- Outer half of the shell round a serving robot's left arm. It carries no load, but must look seamless.
- Datum: floor, midway between the wheels; x to the robot's left, y to the rear, z up.
- A second half, with a 2.5 mm wall, meets it at x = 172. Shared outline there: shoulder top z = 1181; upper arm y = -20 to 74; elbow underside z = 840; forearm z = 849 to 895; fingertips y = -269.
- Inside, a 25 mm steel tube centred on x = 172 comes down at y = 30.5, bends at 50 mm radius, and runs forward at z = 872 to y = -244. It hangs from a 25 mm square steel stub at z = 1107 to 1132, which comes out of the torso and ends at x = 186.
- Two 14 mm bosses rise from the tube at y = -128 and -222.
- A lead with a plug that needs a 10 mm hole runs 19 mm outside the tube's axis, and leaves sideways at y = -178, z = 866.
- A steel plate stands at x = 222 beside the hand.
- Spills, nightly wiping. 600 a year.

The bent tube can't be threaded into a closed shell, so two halves are cemented round it. This half needs ribs and tongues inside, which forming can't give, and it is small enough for an injection mould. It is ABS with a 2.5 mm wall, painted after moulding.

Three ribs cradle the tube, one at the upper arm and two along the forearm, with 0.05 mm for cement. They are 1.2 mm thick at the edge and widen with their draft to nearly 2 mm at the wall, so slight sink marks are left for filler and paint to hide. Each has a 10 mm wide notch for the lead and its plug, and a 10 mm hole lets the lead out beside the hand.

Eight tongues reach 4 mm across the joint and line up the other half's rim, so the seam needs little filling. Ribs and tongues are drafted to leave the mould sideways. Half-round notches of 7.5 mm radius let the bosses through. The shell bulges at most 40 mm from the joint, and so clears the plate.

The model, in build123d:

```python
"""Left arm outer."""

import math
from functools import cache
from build123d import *

GLUE_GAP = 0.05
SEAM_Y = 15  # the torso's front and back shells meet here
DRAFT = 1.5
ARM_WALL = 2.5
TORSO_ROWS = (
    (875, 96, 62, 2.4, 0, 82, 2.3),
    (930, 96, 62, 2.4, 0, 82, 2.3),
    (965, 107, 90, 2.8, 0.1, 79, 2.7),
    (1010, 125, 127, 3.1, 0.2, 79, 3.4),
    (1055, 137, 146, 3.2, 0.24, 79, 3.8),
    (1100, 140, 130, 3.1, 0.22, 79, 3.8),
    (1145, 141, 91, 3, 0.15, 74, 3.6),
    (1174, 140, 62, 2.8, 0.05, 64, 3),
    (1189, 126, 52, 2.5, 0, 57, 2.6),
    (1198, 90, 49, 2.1, 0, 52, 2.1),
    (1209, 58, 48, 2, 0, 48, 2),
    (1226, 47, 47, 2, 0, 47, 2),
    (1295, 47, 47, 2, 0, 47, 2),
)
ARM_X = 172  # an arm's halves meet here
ARM_FULLNESS = 2.2
TONGUE_W, TONGUE_REACH, TONGUE_PLAY, TONGUE_AT = 5, 4, 0.15, (0.15, 0.35, 0.55, 0.85)  # at these shares of an arm's length
ARM_ROWS = (
    (34, 1181, 18, 1181, 7, 16),
    (47, 1176, 5, 1176, 19, 42),
    (63, 1160, -11, 1160, 32, 62),
    (72, 1130, -20, 1130, 39, 68),
    (74, 1080, -20, 1080, 40, 56),
    (74, 1020, -13, 1020, 39, 38),
    (74, 962, -7, 968, 37, 32),
    (73, 900, -8, 930, 36, 31),
    (57, 857, -16, 911, 35, 30),
    (14, 840, -34, 901, 34, 29),
    (-50, 842, -68, 897, 32, 27),
    (-130, 847, -130, 895, 30, 27),
    (-190, 849, -190, 895, 33, 35),
    (-236, 851, -236, 895, 33, 37),
    (-260, 861, -260, 888, 22, 25),
    (-269, 869, -269, 881, 8, 9),
)
BEAM = 30
BEAM_WALL = 2
BEAM_Y = 30
STUB = 25
CORE_D = 25
CORE_Y = BEAM_Y + (BEAM - 2 * BEAM_WALL - STUB) / 2  # the tube's axis; its stub is screwed against the back wall of a square beam in the torso
FOREARM_Z = 872
HAND_BOSS_Y = (-128, -222)
HAND_BOSS_D = 14
SADDLE_Z, SADDLE_Y, SADDLE_T = (990,), (-75, -200), 1.2
PAD_Y = -178
PAD_LEAD = (PAD_Y, 866)
PAD_LEAD_HOLE = 10  # it passes a JST PH plug, and so do the saddles' notches
SADDLE_LEAD = 19  # the pad's lead runs this far outside the core's axis


def slab(x, y, z):
    """A block between two values along each axis."""
    return Solid.make_box(abs(x[1] - x[0]), abs(y[1] - y[0]), abs(z[1] - z[0]), Plane((min(x), min(y), min(z))))


def solve(measure, wanted, low, high):
    """Where a steadily rising or falling measure has the wanted value."""
    rising = measure(high) > measure(low)
    for _ in range(30):
        middle = (low + high) / 2
        low, high = (middle, high) if (measure(middle) < wanted) == rising else (low, middle)
    return middle


class Skin:
    """One half of a flowing body: arches that stand on a parting plane. A row holds an arch's two feet, its height, its fullness and its taper."""

    def __init__(self, plane, rows, sections):
        self.plane, self.rows, self.sections = plane, rows, sections
        self.steps = [max(math.dist(a[:2], b[:2]), math.dist(a[2:4], b[2:4]), abs(a[4] - b[4])) for a, b in zip(rows, rows[1:])]
        rates = [[(v - u) / step for u, v in zip(a, b)] for a, b, step in zip(rows, rows[1:], self.steps)]
        inner = [[2 * p * q / (p + q) if p * q > 0 else 0 for p, q in zip(a, b)] for a, b in zip(rates, rates[1:])]
        self.slopes = [rates[0], *inner, rates[-1]]

    def row(self, share):
        """The arch at a share of the length, on curves that never overshoot the rows."""
        s, k = share * sum(self.steps), 0
        while k < len(self.steps) - 1 and s > self.steps[k]:
            s, k = s - self.steps[k], k + 1
        t, h = s / self.steps[k], self.steps[k]
        return [(1 - t) ** 2 * ((1 + 2 * t) * a + t * h * p) + t * t * ((3 - 2 * t) * b + (t - 1) * h * q)
                for a, b, p, q in zip(self.rows[k], self.rows[k + 1], self.slopes[k], self.slopes[k + 1])]

    def point(self, share, turn):
        """A point of the outside; turn runs from 0 at one foot to 180 at the other, and the arch leans in by the draft."""
        x0, y0, x1, y1, high, full, taper = self.row(share)
        c, s = math.cos(math.radians(turn)), math.sin(math.radians(turn))
        r = (abs(c) ** full + max(s, 0) ** full) ** (-1 / full)
        lean = math.tan(math.radians(DRAFT)) * 2 * high / math.dist((x0, y0), (x1, y1))
        u = r * c * (1 - lean * r * s - taper * max(r * s, 0) ** 2)
        return self.plane.origin + self.plane.x_dir * ((x0 + x1 + u * (x1 - x0)) / 2) + self.plane.y_dir * ((y0 + y1 + u * (y1 - y0)) / 2) + self.plane.z_dir * (high * r * s)

    def normal(self, share, turn):
        along = self.point(share + 0.002, turn) - self.point(share - 0.002, turn)
        round_ = self.point(share, turn + 0.1) - self.point(share, turn - 0.1)
        way = along.cross(round_).normalized()
        return way * math.copysign(1, way.dot(self.point(share, turn) * 2 - self.point(share, 0) - self.point(share, 180)))

    def seat(self, z, turn, inset=0):
        """The plane that touches the skin at a height, its Z outward and its Y upward."""
        share = solve(lambda s: self.point(s, turn).Z, z, 0, 1)
        if inset:
            share = solve(lambda s: self.point(s, turn).Z, z + inset * self.normal(share, turn).Z, 0, 1)
        out = self.normal(share, turn)
        return Plane(self.point(share, turn) - out * inset, Vector(0, 0, 1).cross(out), out)

    def seat_at(self, x, z, inset=0):
        share = solve(lambda s: self.point(s, 90).Z, z, 0, 1)
        return self.seat(z, solve(lambda turn: self.point(share, turn).X, x, 0, 180), inset)

    @cache
    def solid(self, inset=0):
        """The body, or the room inside a wall; it runs on past the parting plane."""
        turns, wires = range(-14, 195, 8), []
        for k in range(self.sections):
            share = k / (self.sections - 1)
            points = [self.point(share, t) - self.normal(share, t) * inset if inset else self.point(share, t) for t in turns]
            if share in (0, 1):  # the ends are flat
                way = (self.point(share, 0) - self.point(share, 180)).cross(self.plane.z_dir).normalized()
                level = sum(p.dot(way) for p in points) / len(points)
                points = [p + way * (level - p.dot(way)) for p in points]
            wires.append(Wire([Edge.make_spline(points, parameters=list(range(len(points)))), Edge.make_line(points[-1], points[0])]))
        return Solid.make_loft(wires)


def upright_halves(rows, sections):
    front = Skin(Plane((0, SEAM_Y, 0), (1, 0, 0), (0, -1, 0)), [(-w, z, w, z, *r[:3]) for z, w, *r in rows], sections)
    back = Skin(Plane((0, SEAM_Y, 0), (-1, 0, 0), (0, 1, 0)), [(-w, z, w, z, *r[3:], 0) for z, w, *r in rows], sections)
    return front, back


TORSO_FRONT, TORSO_BACK = upright_halves(TORSO_ROWS, 58)
ARM_OUTER = Skin(Plane((ARM_X, 0, 0), (0, 1, 0), (1, 0, 0)), [(*r[:4], r[4], ARM_FULLNESS, 0) for r in ARM_ROWS], 64)
ARM_INNER = Skin(Plane((ARM_X, 0, 0), (0, -1, 0), (-1, 0, 0)), [(-r[0], r[1], -r[2], r[3], r[5], ARM_FULLNESS, 0) for r in ARM_ROWS], 64)
ACROSS = (-400, 400)
ALL_Z = (0, 1600)
SHOULDER_GAP, SHOULDER_STEP_Y = 1, SEAM_Y + 6


def saddle(plane, notched):
    """A drafted rib across an arm's half; the plane's X points into the half, and its Z along the core."""
    thick = SADDLE_T / 2 + 45 * math.tan(math.radians(0.6))
    with BuildPart() as rib:
        with BuildSketch(Plane(plane.origin, plane.x_dir, -plane.y_dir)):
            Polygon((0.5, -SADDLE_T / 2), (45, -thick), (45, thick), (0.5, SADDLE_T / 2), align=None)
        extrude(amount=55, both=True)
        with Locations(plane):
            Cylinder(CORE_D / 2 + GLUE_GAP, 10, mode=Mode.SUBTRACT)
        if notched:  # for the pad's lead
            with BuildSketch(plane):
                SlotCenterToCenter(2 * SADDLE_LEAD, PAD_LEAD_HOLE)
            extrude(amount=5, both=True, mode=Mode.SUBTRACT)
    return rib.part


def blades(*sections):
    """Drafted blades square to the outer half's rim. A section gives its height over the seam, and how far inside the rim it begins."""
    parts = []
    for share in TONGUE_AT:
        for turn in (0, 180):
            out = ARM_OUTER.normal(share, turn)
            rim = Plane(ARM_OUTER.point(share, turn), (0, -out.Y, -out.Z), (1, 0, 0))
            with BuildPart(mode=Mode.PRIVATE) as blade:
                for height, start in sections:
                    grow = height * math.tan(math.radians(0.6))
                    with BuildSketch(rim.offset(height)):
                        with Locations((start, 0)):
                            Rectangle(ARM_WALL + TONGUE_W + grow - start, SADDLE_T + 2 * grow, align=(Align.MIN, Align.CENTER))
                loft(ruled=True)
            parts.append(blade.part)
    return parts


def tongues():
    """They reach across the seam, with a lead-in, and line up the inner half's rim."""
    return blades((-TONGUE_REACH, ARM_WALL + 1), (0, ARM_WALL + TONGUE_PLAY))


@cache
def arm_body(skin):
    with BuildPart() as body:
        add(skin.solid())
        add(slab((ARM_X, ARM_X + 100 * skin.plane.z_dir.X), ACROSS, ALL_Z), mode=Mode.INTERSECT)
        if skin is ARM_INNER:  # it hugs the torso
            add(TORSO_FRONT.solid(-SHOULDER_GAP) & slab(ACROSS, (-400, SHOULDER_STEP_Y), ALL_Z), mode=Mode.SUBTRACT)
            add(TORSO_BACK.solid(-SHOULDER_GAP) & slab(ACROSS, (SHOULDER_STEP_Y, 400), ALL_Z), mode=Mode.SUBTRACT)
        else:
            add(tongues())
    return body.part


def boss_room():
    """Where the hand bosses come up through the forearm."""
    return [Pos(ARM_X, y, FOREARM_Z) * Solid.make_cylinder(HAND_BOSS_D / 2 + 0.5, 30) for y in HAND_BOSS_Y]


@cache
def arm_hollow(skin):
    pull = skin.plane.z_dir
    ribs = [saddle(Plane((ARM_X, CORE_Y, z), pull, (0, 0, 1)), skin is ARM_OUTER) for z in SADDLE_Z]
    ribs += [saddle(Plane((ARM_X, y, FOREARM_Z), pull, (0, 1, 0)), skin is ARM_OUTER) for y in SADDLE_Y]
    with BuildPart() as hollow:
        add(skin.solid(ARM_WALL))
        add(ribs, mode=Mode.SUBTRACT)
        add(boss_room())
        if skin is ARM_OUTER:
            add(blades((0, ARM_WALL / 2), (35, ARM_WALL / 2)) + tongues(), mode=Mode.SUBTRACT)
            with BuildSketch(Plane.YZ.offset(ARM_X + 15)):
                with Locations(PAD_LEAD):
                    Circle(PAD_LEAD_HOLE / 2)
            extrude(amount=30)
    return hollow.part


@cache
def arm_half(skin, side):
    with BuildPart() as half:
        add(arm_body(skin))
        add(arm_hollow(skin), mode=Mode.SUBTRACT)
        if side < 0:
            mirror(about=Plane.YZ, mode=Mode.REPLACE)
    return half.part


def along(x):
    return Pos(0, 0, x)


result = arm_half(ARM_OUTER, 1)
```
